Main body of a tilting pocket for one BT40 toolholder. Datum: gauge line on the tool axis, which lies in the mouth.

- Holder: 7:24, 44.45 mm at the datum, 65.4 mm long; its flange starts 2 mm ahead.
- Drive slot: 16.1 mm wide, floor at radius 22.6 mm, 25° above horizontal, right side looking in.
- Pivot bush: 12 × 32 mm, 106 mm back, 62 mm up, between bracket cheeks 33 mm apart.
- Roller: 27 × 27.8 mm on an 8 mm pin, 66 mm back, 99.5 mm up; 660 N.
- Stud gripper: enters from behind, seats 82.5 mm back; 52 × 53.2 mm, centred 0.5 mm up, with a 24.2 mm spigot and M5 screws 20 mm above and below the axis.
- Locating finger: 4 mm thick, from behind, 40 mm up, tip 3 mm back.
- Tool 8 kg; coolant mist, 0 to 50 °C; 30,000 a year.

One piece has to join a taper, a pivot and a fork, 30,000 times a year, in coolant. I mould it in PA6-GF30, parted on the upright middle plane, with slides for taper, rear box and fork.

A solid wall round the taper would reach nearly 10 mm. Instead the barrel is a 3 mm cone with ribs outside, and twelve lands inside carry the holder's wide end. The key tapers from 15.8 to 15.5 mm and starts at radius 25.2 mm, clear of the slot's floor.

The rear box opens backward for the gripper. Its seat is the end of a sleeve behind the taper, with two bosses holed for M5 inserts.

A brace and a cored column carry the roller's 660 N to barrel and pivot. The fork's cheeks are 5.7 mm thick at the pin, which presses on each with 330 / (8 × 5.7) = 7 MPa. Their holes are reamed in line to 8.03 mm. Behind the fork the arm narrows to 28 mm for the bracket. A grooved tab on the mouth takes the finger.

The part in build123d (millimetres):

```python
"""Body."""

from functools import cache
from math import copysign, cos, radians, tan
from build123d import *

DRAFT, FINE_DRAFT = 1, 0.6
LENGTH, EDGE_R, WALL, WEB_Y = 117, 1, 3, 1.25  # walls and the middle web
GAUGE_D, TAPER, TAPER_L = 44.45, 7 / 24, 67  # BT40 taper (MAS 403) with its gauge line in the mouth
LANDS, LAND_W, LAND_L = 12, 2.8, 52  # raised lands carry the wide end of the taper
KEY_W, KEY_L, KEY_INNER_R, KEY_ANGLE = 15.8, 9, 25.2, 25  # for a BT40 drive slot, 16.1 wide with its floor at radius 22.6
BARREL_R, CONE_R = 30, (28, 24)  # over the ribs; the wall between them at the mouth and at the box
FLANGE_T, RINGS, RING_X, RING_PITCH, RING_T = 5, 3, 15.5, 14, 3
RIB_PITCH, RIB_T, RIB_SINK, RIDGE_Z = 14, 3.5, 0.2, 26.4
TAB_W, TAB_Z, GROOVE_Z, GROOVE_W, GROOVE_DEPTH = 21, 47.5, 40, 5, 2.7
BOX_X, BOX_W, BOX_H, BOX_R, CHIN_Z, CHIN_ANGLE = 57, 60, 62, 10, -12.5, 26
RIM, RIM_T, FLARE_Z, FLARE_R = 1, 3, (30, 38), 18
ROOM_W, ROOM_H, ROOM_Z, ROOM_R, ROOM_CHAMFER = 54, 55, 0.5, 6, 1
COLUMN_Y, PANEL_Y, FOOT_R = 14, 12, 4
BRACE_X, BRACE_ANGLE, BRACE_T = 23.5, 38.5, 3.2
STRUT, STRUT_ANGLE, STRUT_T = (62, 43.5), -38, 2.6
BAND_X, BAND_T, BAND_FOOT_X, BAND_KNEE = 84.7, 5.3, 69.5, (48.5, 26)
WINDOW_Z, WINDOW_BEND, WINDOW_KNEE = 25.7, (54.5, 44), (50.5, 20)  # the bend is (x, radius)
PIVOT, BOSS_D, BOSS_Y, SPOKE_T = (106, 62), 19.5, 16, 2.6
CELLS_ROUND_BOSS = [(86, 77), (86, 55), (92.5, 48.5), (95, 51), (95, 46.5, 1.5), (115, 46.5), (115, 77)]
CELL_Z, CELLS = 31.5, [(86.5, 5.5, 14, 2.7), (95, 9.5, 12, 2.5), (107.5, 8, 12, 2)]  # x, width, height, radius; they end on the middle web
FAR_CELL_Y, FAR_CELL = -9.5, [(62, 30.7, 0.8), (84.3, 30.7, 2), (84.3, 45, 3), (87.3, 48.8, 1.2), (85.2, 50.8, 1.2), (82, 46.5, 10)]
ARM_Y, ARM_Z, ARM_TOP_Z, ARM_ANGLE, CHEEK_X = 20, 76, 83, 29, 100
ARM_UNDERSIDE = [(71.5, 91), (75.5, 84, 4), (80, 81.5, 6), (83, ARM_Z, 4)]
AXLE, AXLE_HOLE, HEAD_R, HEAD_BLEND = (66, 99.5), 8.03, 11.5, 3.5
FORK_X, FORK_Y, FORK_R = 82, 14.1, 2
SLOT_X, SLOT_Y, SLOT_R, SLOT_SKIN = 93, 9.7, 4, 1.8
GUSSET_R, RAMP_X = 6, 90.7  # gussets blend the cheeks into the brace, and between them the fork's floor runs down to it
SEAT_X, SCREW_Z, SCREW_BOSS_D = 82.5, 20, 11.2  # seat of the stud gripper
AXIS_Z = BOX_H / 2 + RIM
BUSH_D = 12
SCREW_D = 5
SCREW_HOLE = 5.5
INSERT_D, INSERT_L = 6, 8  # its hole's size
SCREWS = [(0, -SCREW_Z), (0, SCREW_Z)]


def slope(degrees):
    return tan(radians(degrees))


def arm_top(x):
    return x, ARM_TOP_Z + (LENGTH - x) * slope(ARM_ANGLE)


def brace_top(x):
    return x, RIDGE_Z + (x - BRACE_X) * slope(BRACE_ANGLE)


def outline(*corners, mirrored=False):
    """A face from corners (x, y) or (x, y, radius)."""
    with BuildSketch() as face:
        with BuildLine():
            Polyline(*[corner[:2] for corner in corners], close=True)
        make_face()
        for x, y, radius in (corner for corner in corners if len(corner) == 3):
            fillet(face.vertices().sort_by_distance((x, y, 0))[0], radius)
        if mirrored:
            mirror(about=Plane.YZ)
    return face.sketch


def drafted(sketch, plane, depth, angle=DRAFT):
    """Each face of a sketch, extruded from a plane and narrowing by the draft angle."""
    prisms = [Solid.extrude(face, (0, 0, depth)) for face in sketch.faces()]
    return [plane * prism.draft(prism.faces().sort_by(Axis.Z)[1:-1], Plane.XY, copysign(angle, depth)) for prism in prisms]


def sideways(side, start, end):
    """A side outline, drafted between two distances from the parting plane, on the near side."""
    return drafted(side, Plane.XZ.offset(start), end - start)


def trimmed(section, side):
    """The near half of a section seen from behind, trimmed to a drafted side outline."""
    with BuildPart() as part:
        extrude(Plane.YZ * section, LENGTH + 1, dir=(1, 0, 0))
        add(sideways(side, 0, AXIS_Z), mode=Mode.INTERSECT)
    return part.part


def barrel_section(r=BARREL_R):
    """Centred just beyond the parting plane, so that the near half has draft up to its seam."""
    with BuildSketch() as section, Locations((BARREL_R * slope(FINE_DRAFT), 0)):
        Circle(r)
    return section.sketch


def barrel():
    """Conical wall with a mouth flange and ring ribs, crossed by lengthwise ribs that lie a little lower."""
    end, gain, lower = BOX_X + RING_PITCH, BARREL_R * slope(DRAFT), barrel_section(BARREL_R - RIB_SINK)
    with BuildSketch() as rings:
        Rectangle(2 * (FLANGE_T + gain), LENGTH)
        with Locations([(RING_X + i * RING_PITCH, 0) for i in range(RINGS)]):
            Rectangle(RING_T + 2 * gain, LENGTH)
    with BuildSketch() as ribs, GridLocations(0, RIB_PITCH, 1, 3):
        Rectangle(2 * end, RIB_T + 2 * gain)
    with BuildPart() as part:
        with BuildSketch(Plane.YZ):
            add(lower)
            Rectangle(2 * WEB_Y, LENGTH, mode=Mode.INTERSECT)
        extrude(amount=end)
        revolve(outline((0, 0), (end, 0), (end, CONE_R[1]), (BOX_X, CONE_R[1]), (0, CONE_R[0])).face(), Axis.X)
        split(bisect_by=Plane.XZ)
        add([trimmed(barrel_section(), rings.sketch), trimmed(lower, ribs.sketch)])
    return part.part


def tab():
    """The grooved tab that stands on the mouth."""
    thickness = FLANGE_T + BARREL_R * slope(DRAFT)
    with BuildSketch() as side:
        with Locations((-1, CONE_R[1])):
            Rectangle(thickness + 1, TAB_Z - CONE_R[1], align=Align.MIN)
        with Locations((thickness, GROOVE_Z)):
            RectangleRounded(2 * GROOVE_DEPTH, GROOVE_W, EDGE_R / 2, mode=Mode.SUBTRACT)
    with BuildPart() as part:
        add(sideways(side.sketch, 0, TAB_W / 2))
        split(bisect_by=Plane.YZ)
        edges = part.faces().sort_by(Axis.Y)[0].edges()
        fillet([edges.sort_by(Axis.X)[0], edges.sort_by(Axis.Z)[-1]], EDGE_R)
    return part.part


def key():
    """Stands forward from the mouth, and keeps the holder from turning."""
    with BuildSketch() as section:
        add(barrel_section())
        with PolarLocations(KEY_INNER_R, 1, 180 - KEY_ANGLE):
            Rectangle(BARREL_R, KEY_W, align=(Align.MIN, Align.CENTER), mode=Mode.INTERSECT)
    with BuildPart() as part:
        add(drafted(section.sketch, Plane.YZ, -KEY_L))
        fillet(part.edges().group_by(Axis.X)[0], 1.5 * EDGE_R)
    return part.part


def box():
    """Rear box with the column's cored panel, the flared rim and the pivot boss."""
    y, z, low, high, lean = BOX_W / 2, BOX_H / 2, -AXIS_Z - 1, ARM_Z + 1, slope(DRAFT)
    shell = outline((0, -z), (y, y * lean - z, BOX_R), (y, z - y * lean, BOX_R), (PANEL_Y, z - PANEL_Y * lean, FOOT_R), (PANEL_Y, high + 1), (0, high + 1), mirrored=True)
    shell_side = outline((BOX_X, CHIN_Z, FOOT_R), (BOX_X + (CHIN_Z - low) * slope(CHIN_ANGLE), low), (LENGTH - 1, low), (LENGTH - 1, high),
                         (BAND_X + 3, high), (BAND_X + 3, PIVOT[1]), (BOX_X, z + 1.5 * FOOT_R))
    rim = outline((0, -AXIS_Z), (y + RIM, y * lean - AXIS_Z, BOX_R + RIM), (y + RIM, FLARE_Z[0], BOX_R + RIM), (COLUMN_Y, FLARE_Z[1], FLARE_R),
                  (COLUMN_Y, high + 1), (0, high + 1), mirrored=True)
    rim_side = outline((LENGTH - RIM_T, low), (LENGTH, low), (LENGTH, high), (LENGTH - RIM_T, high))
    with BuildSketch() as between_spokes:
        add(outline(*CELLS_ROUND_BOSS))
        with Locations(PIVOT):
            Circle(BOSS_D / 2 - 0.5, mode=Mode.SUBTRACT)
            with PolarLocations(0, 5, start_angle=90, angular_range=225):
                Rectangle(2 * BOSS_D, SPOKE_T, align=(Align.MIN, Align.CENTER), mode=Mode.SUBTRACT)
    with BuildSketch() as cells:
        for x, width, height, radius in CELLS:
            with Locations((x, CELL_Z)):
                RectangleRounded(width, height, radius, align=Align.MIN)
    with BuildSketch() as boss, Locations(PIVOT):
        Circle(BOSS_D / 2 + BOSS_Y * lean)
    with BuildPart() as part:
        add(trimmed(shell, shell_side))
        fillet(part.faces().sort_by(Axis.Y)[0].edges().sort_by(Axis.X)[0], 1.5 * EDGE_R)
        add([*sideways(between_spokes.sketch, BOSS_Y, 0), *sideways(cells.sketch, BOSS_Y, WEB_Y)], mode=Mode.SUBTRACT)
        add(trimmed(rim, rim_side))
        add(sideways(boss.sketch, 0, BOSS_Y))
    return part.part


def brace():
    """The ridge on the barrel, the brace, and the curved band that flares into the box's roof."""
    back, roof, sole = BAND_X + BAND_T, BOX_H / 2 - 0.5, RIB_PITCH + RIB_T
    side = outline((2, sole), (BOX_X + 2, sole), (BOX_X + 2, roof - 1), (BAND_FOOT_X, roof - 1), (back, *BAND_KNEE), (back, ARM_Z + WALL),
                   (FORK_X, ARM_Z + WALL), (*brace_top(FORK_X), GUSSET_R), brace_top(BRACE_X), (2, RIDGE_Z))
    with BuildPart() as part:
        with BuildSketch(Plane.YZ.offset(BOX_X + 3)):
            with Locations((0, roof - 2)):
                Rectangle(2 * (COLUMN_Y + FOOT_R) - 1, FOOT_R + 2, align=(Align.CENTER, Align.MIN))
            with Locations([(way * (COLUMN_Y + FOOT_R), roof + FOOT_R) for way in (-1, 1)]):
                Circle(FOOT_R, mode=Mode.SUBTRACT)
        extrude(amount=BOX_W)
        Box(2 * LENGTH, 2 * COLUMN_Y, 2 * LENGTH)
        add(sideways(side, 0, AXIS_Z), mode=Mode.INTERSECT)
    return part.part


def windows():
    """Two windows under the brace, down to the middle web, with the strut between them."""
    drop = BRACE_T / cos(radians(BRACE_ANGLE))
    tip = BRACE_X + (WINDOW_Z + drop - RIDGE_Z) / slope(BRACE_ANGLE)
    with BuildSketch() as side:
        add(outline((tip, WINDOW_Z), (WINDOW_BEND[0], WINDOW_Z, WINDOW_BEND[1]), (BAND_X, *WINDOW_KNEE), (BAND_X, brace_top(BAND_X)[1] - drop)))
        with Locations(STRUT):
            Rectangle(BOX_W, STRUT_T, rotation=STRUT_ANGLE, mode=Mode.SUBTRACT)
    return sideways(side.sketch, COLUMN_Y + FOOT_R, WEB_Y)


def arm():
    """Leaning arm with the round heads of the fork, narrowed to the column at its root."""
    with BuildSketch() as side:
        add(outline((LENGTH, ARM_Z), (*arm_top(LENGTH), 2 * EDGE_R), arm_top(AXLE[0] + HEAD_R / 2), AXLE, *ARM_UNDERSIDE))
        with Locations(AXLE):
            Circle(HEAD_R)
        fillet([side.vertices().sort_by_distance((*near, 0))[0] for near in (arm_top(AXLE[0] + HEAD_R), ARM_UNDERSIDE[0])], HEAD_BLEND)
    step = outline((CHEEK_X, ARM_Z - 1), (LENGTH + 1, ARM_Z - 1), (LENGTH + 1, AXLE[1]), (CHEEK_X, AXLE[1]))
    with BuildPart() as part:
        add(drafted(side.sketch, Plane.XZ, ARM_Y))
        add(sideways(step, ARM_Y, COLUMN_Y), mode=Mode.SUBTRACT)
        corner = (CHEEK_X, -(ARM_Y + COLUMN_Y) / 2, arm_top(CHEEK_X)[1])
        fillet(part.edges().sort_by_distance(corner)[0], 2.5 * EDGE_R)
        fillet(part.faces().sort_by(Axis.Y)[0].edges(), EDGE_R)
    return part.part


def bore_r(x):
    """Radius of the taper, and of the pull stud's passage behind it."""
    return (GAUGE_D - TAPER * min(x, TAPER_L)) / 2 - max(x - TAPER_L, 0) * slope(DRAFT)


@cache
def taper_room():
    """The taper bore, relieved between its lands, and the passage for the pull stud."""
    front, back = (r - WALL for r in CONE_R)
    under_ridge = outline((0, 0), (COLUMN_Y - WALL / 2 - 1, 0), (COLUMN_Y - WALL / 2 - 1, WINDOW_Z - 2, 1.5), (0, WINDOW_Z - 2), mirrored=True)
    with BuildSketch() as lands, PolarLocations(back, LANDS, start_angle=180 / LANDS):
        Rectangle(2 * BARREL_R / 3, LAND_W + 2 * LAND_L * slope(FINE_DRAFT))
    with BuildPart() as room:
        revolve(outline((0, 0), (LAND_L, 0), (LAND_L, back + 0.3), (0, front)).face(), Axis.X)
        add(drafted(under_ridge, Plane.YZ, LAND_L, FINE_DRAFT))
        add(drafted(lands.sketch, Plane.YZ.offset(LAND_L), -LAND_L, FINE_DRAFT), mode=Mode.SUBTRACT)
        revolve(outline((0, 0), (SEAT_X, 0), *[(x, bore_r(x)) for x in (SEAT_X, TAPER_L, 1)], (0, bore_r(0) + 0.7)).face(), Axis.X)
    return room.part


@cache
def box_room():
    """The inside of the box, round the sleeve, its ribs and two screw bosses."""
    front, deepest, gain = BOX_X + WALL, LAND_L + WALL, (SEAT_X - LAND_L) * slope(FINE_DRAFT)
    inside = outline((front, CHIN_Z), (front + (CHIN_Z + AXIS_Z) * slope(CHIN_ANGLE), -AXIS_Z), (LENGTH, -AXIS_Z), (LENGTH, AXIS_Z), (front, AXIS_Z))
    with BuildSketch() as opening, Locations((0, ROOM_Z)):
        RectangleRounded(ROOM_W, ROOM_H, ROOM_R)
    with BuildSketch() as in_barrel:
        Circle(CONE_R[1] - WALL + 0.3)
        Rectangle(2 * (COLUMN_Y - WALL), AXIS_Z, align=(Align.CENTER, Align.MIN))
    with BuildSketch() as ribs:
        Rectangle(BOX_W, WALL + gain)
        Rectangle(WALL + gain, AXIS_Z, align=(Align.CENTER, Align.MAX))
        with Locations(SCREWS):
            Circle(SCREW_BOSS_D / 2 + gain)
    with BuildPart() as room:
        extrude(Plane.XZ * inside, BOX_W, both=True)
        add(drafted(in_barrel.sketch, Plane.YZ.offset(TAPER_L), deepest - TAPER_L))
        add(drafted(opening.sketch, Plane.YZ.offset(LENGTH), LAND_L - LENGTH), mode=Mode.INTERSECT)
        add(drafted(ribs.sketch, Plane.YZ.offset(LAND_L), SEAT_X - LAND_L, FINE_DRAFT), mode=Mode.SUBTRACT)
        revolve(outline((LAND_L, 0), (SEAT_X, 0), *[(x, bore_r(x) + WALL) for x in (SEAT_X, TAPER_L, LAND_L)]).face(), Axis.X, mode=Mode.SUBTRACT)
        with Locations(Plane.YZ.offset(SEAT_X)), Locations(SCREWS):
            Cylinder(INSERT_D / 2, INSERT_L + 1, align=(Align.CENTER, Align.CENTER, Align.MAX))
            Cone(INSERT_D / 2, INSERT_D / 2 + 0.5, 1, align=(Align.CENTER, Align.CENTER, Align.MAX))
            Cone(SCREW_D / 2 - 0.2, SCREW_HOLE / 2 + 0.1, SEAT_X - deepest - 0.5, align=(Align.CENTER, Align.CENTER, Align.MAX))
        add(drafted(offset(opening.sketch, ROOM_CHAMFER, mode=Mode.PRIVATE), Plane.YZ.offset(LENGTH), -2 * ROOM_CHAMFER, 45))
    return room.part


@cache
def fork_room():
    """The gap of the fork, wide for the roller and narrow behind it, and the rounded pockets that core the cheeks and the arm's root."""
    front, lean, drop = AXLE[0] - HEAD_R - 2, slope(FINE_DRAFT), WALL / cos(radians(ARM_ANGLE))

    def side(x):
        return FORK_Y + (FORK_X - x) * lean

    cheek, back, skin, start, sole = CHEEK_X - WALL, LENGTH - WALL - 1, SLOT_Y + SLOT_SKIN, FORK_X - 2 * FORK_R, brace_top(FORK_X)[1]
    floor = Plane((LENGTH, 0, ARM_Z + WALL + 0.3), z_dir=(-lean, 0, 1))
    with BuildPart() as pockets:  # either side of the middle web, and in the cheeks
        with BuildSketch(Plane.XY.offset(ARM_Z)):
            add(outline((start, WEB_Y - 0.3), (back, WEB_Y), (back, SLOT_Y - 0.6), (start, SLOT_Y - 0.2)))
            add(outline((start, skin), (cheek, skin + 0.2), (cheek, side(cheek)), (start, side(start))))
        extrude(amount=4 * HEAD_R)
        split(bisect_by=Plane((LENGTH, 0, ARM_TOP_Z - drop), z_dir=(-slope(ARM_ANGLE), 0, -1)))
        split(bisect_by=floor)
        fillet(pockets.edges().filter_by_position(Axis.X, FORK_X, LENGTH), EDGE_R)
    with BuildPart() as ramp:  # between the gussets
        section = outline((0, sole), (SLOT_Y - 0.5, sole, FORK_R), (SLOT_Y - 0.5, ARM_TOP_Z), (0, ARM_TOP_Z), mirrored=True)
        add(drafted(section, Plane.YZ.offset(front), RAMP_X - front, FINE_DRAFT))
        split(bisect_by=Plane((RAMP_X, 0, ARM_Z + WALL), z_dir=(-slope(BRACE_ANGLE), 0, 1)))
    with BuildPart() as room:
        with BuildSketch(Plane.XY.offset(ARM_Z)):
            add(outline((front, 0), (SLOT_X, 0), (SLOT_X, SLOT_Y, SLOT_R), (FORK_X, SLOT_Y + (SLOT_X - FORK_X) * lean), (FORK_X, FORK_Y, FORK_R), (front, side(front))))
        extrude(amount=4 * HEAD_R)
        split(bisect_by=floor)
        add(pockets.part)
        mirror(about=Plane.XZ)
        add(ramp.part)
    return room.part


def far_cell():
    return drafted(outline(*FAR_CELL), Plane.XZ.offset(-BOX_W / 2), BOX_W / 2 - FAR_CELL_Y, FINE_DRAFT)[0]


def body_blank():
    """The body as moulded round its bush, with the holes for the roller's pin cored small."""
    with BuildSketch() as cored, Locations(AXLE):
        Circle(AXLE_HOLE / 2 - 0.15)
    with BuildPart() as body:
        add([barrel(), tab(), box(), brace(), arm()])
        add([*windows(), *drafted(cored.sketch, Plane.XZ.offset(ARM_Y), -ARM_Y, FINE_DRAFT)], mode=Mode.SUBTRACT)
        mirror(about=Plane.XZ)
        add(key())
        add([taper_room(), box_room(), fork_room(), far_cell()], mode=Mode.SUBTRACT)
        with Locations(Plane.XZ), Locations(PIVOT):
            Hole(BUSH_D / 2)
    return body.part


with BuildPart() as body:
    add(body_blank())
    with Locations(Plane.XZ), Locations(AXLE):
        Hole(AXLE_HOLE / 2)

result = body.part
```
